This is the upright of a tug's beacon pole, between the solid pivot block at its foot and the plate under the beacon. The block is 25 mm square and ends 58 mm above the pivot; the plate's underside is at 181. The beacon's 4 mm lead comes from a point 32 mm behind the pivot and 2 above, must enter the pole without chafing, and leaves through a 14 mm hole in the middle of the plate. The pole works upright and parks folded 90° forward, outdoors in both positions, so water must not collect in it. A shove of 50 N may hit the beacon's guard, 332 mm above the pivot. 1,000 a year are needed.

The lead has to run inside, so I take square tube, 25 x 25 x 2 in S235. It is flush with the pivot block, which makes the weld simple, and leaves a 21 mm bore. It is sawn to 123 mm, drilled twice, welded and powder-coated with the rest of the pole.

The lead comes from behind, so its 12 mm hole is in the rear wall, 16 mm above the tube's foot, with a grommet against chafing. Folded, that wall faces the sky. A 4 mm drain is therefore in the front wall, which is then the lowest; it sits 5 mm above the foot, so it also drains the upright pole down to a few millimetres.

The section at the lead's hole is the weakest. There 50 N × 258 mm = 12,900 N mm on about 815 mm³, with the tube's corners rounded, gives 15.8 MPa.

The part in CadQuery (millimetres):

```python
"""Pole tube."""

import cadquery as cq

POLE = 25
POLE_WALL = 2
POLE_R = 3
POLE_JOINT = 58
POLE_TOP = 181
POLE_LEAD_Z = 74
POLE_LEAD_D = 12
POLE_DRAIN_D = 4
POLE_DRAIN_Z = POLE_JOINT + 5


def bar(width, radius):
    """A square bar with rounded corners, over the tube's height."""
    return (
        cq.Workplane("XY", origin=(0, 0, POLE_JOINT))
        .rect(width, width)
        .extrude(POLE_TOP - POLE_JOINT)
        .edges("|Z")
        .fillet(radius)
    )


bore = POLE - 2 * POLE_WALL
tube = bar(POLE, POLE_R).cut(bar(bore, POLE_R - POLE_WALL))

lead = cq.Workplane("XZ").center(0, POLE_LEAD_Z).circle(POLE_LEAD_D / 2).extrude(POLE / 2)
drain = (
    cq.Workplane("XZ")
    .workplane(offset=-POLE / 2)
    .center(0, POLE_DRAIN_Z)
    .circle(POLE_DRAIN_D / 2)
    .extrude(POLE / 2)
)

result = tube.cut(lead).cut(drain)
```
